Each drive motor of a small boat needs a mount on the hull floor. The datum is the centre of the motor's front face. The motor's shaft points aft and 12° down.

- Motor: 72 g, a can 27.7 mm in diameter reaching 38 mm forward from the face.
- Motor face: a 10 mm pilot, and two M2.5 threads 8.3 mm to either side on a level line.
- Hull: two posts for 2.9 mm tapping screws, 19.5 mm to either side, 16 mm forward and with their tops 16 mm below the datum. Screws are driven from above with the motor in place.
- A 10 mm coupling turns from 4.5 mm aft of the face.
- Peak torque 0.027 N m; 2 N when the boat is snatched up.
- Damp bilge, warm motor.
- 40,000 needed yearly.

One bent plate can do this: an upright behind the motor's face and a level foot running forward beneath the can. At 40,000 a year it is stamped in a progressive die. I use 1.2 mm 304 stainless, which needs no coating in a wet bilge and doesn't soften beside a warm motor.

The upright leans with the motor, so the bend turns through 78°, at 1.5 mm inside radius. Plate and screw heads together take 3.3 mm of the 4.5 mm before the coupling.

The foot's top lies 14.8 mm below the datum and clears the can by more than 1 mm. It widens from 28 to 50 mm to reach the posts. The screws stand 5.6 mm outside the can, so a driver drops straight onto them. Torque loads each by only 0.027 / 0.039 = 0.7 N. Holes are 10.2 mm for the pilot, 2.7 mm for the motor screws and 3.2 mm in the foot.

CAD program (build123d, mm):

```python
"""Motor bracket. Its origin is the middle of the motor's face; the foot is level."""

from math import cos, hypot, radians, sin, tan
from build123d import *

SHAFT_ANGLE = 12
MOTOR_PILOT = 10
MOTOR_HOLES = 16.6
BRACKET_T, BRACKET_R, BRACKET_W, BRACKET_DROP = 1.2, 1.5, 28, 16
FOOT_W, FOOT_FROM, FOOT_TO, FOOT_HOLE = 50, 8, 24, (19.5, 16)


def slope(angle):
    return tan(radians(angle))


def both(x, y):
    return [(x, y), (-x, y)]


def across(y):
    """A plane across the boat that faces forward; its x is to port and its y is up."""
    return Plane((0, y, 0), (-1, 0, 0), (0, 1, 0))


BRACKET_UP, BRACKET_PILOT = 10, MOTOR_PILOT + 0.2
BRACKET_HEEL = (BRACKET_DROP - BRACKET_T) * slope(SHAFT_ANGLE)
BRACKET_TOE = BRACKET_HEEL + BRACKET_R * slope(45 - SHAFT_ANGLE / 2)
BRACKET_LEG = hypot(BRACKET_HEEL, BRACKET_DROP - BRACKET_T) - (BRACKET_TOE - BRACKET_HEEL)

lean, foot = radians(SHAFT_ANGLE), BRACKET_T - BRACKET_DROP
face = Plane((0, 0, 0), (-1, 0, 0), (0, cos(lean), sin(lean)))
with BuildPart() as bracket:
    with BuildSketch(Plane.XY.offset(foot)) as base:
        with Locations((0, (FOOT_FROM + FOOT_TO) / 2)):
            RectangleRounded(FOOT_W, FOOT_TO - FOOT_FROM, 3)
        with Locations((0, BRACKET_TOE)):
            Rectangle(BRACKET_W, FOOT_FROM, align=(Align.CENTER, Align.MIN))
        with Locations(*both(*FOOT_HOLE)):
            Circle(1.6, mode=Mode.SUBTRACT)
    extrude(amount=-BRACKET_T)
    with BuildSketch(across(BRACKET_TOE)):
        with Locations((0, foot - BRACKET_T / 2)):
            Rectangle(BRACKET_W, BRACKET_T)
    revolve(axis=Axis((0, BRACKET_TOE, foot + BRACKET_R), (-1, 0, 0)), revolution_arc=90 - SHAFT_ANGLE)
    with BuildSketch(face) as upright:
        with Locations((0, (BRACKET_UP - BRACKET_LEG) / 2)):
            Rectangle(BRACKET_W, BRACKET_UP + BRACKET_LEG)
        fillet(upright.vertices().group_by(Axis.Y)[-1], 5)
        Circle(BRACKET_PILOT / 2, mode=Mode.SUBTRACT)  # 380-size motor's pilot and screws
        with Locations(*both(MOTOR_HOLES / 2, 0)):
            Circle(1.35, mode=Mode.SUBTRACT)
    extrude(amount=-BRACKET_T)

result = bracket.part
```
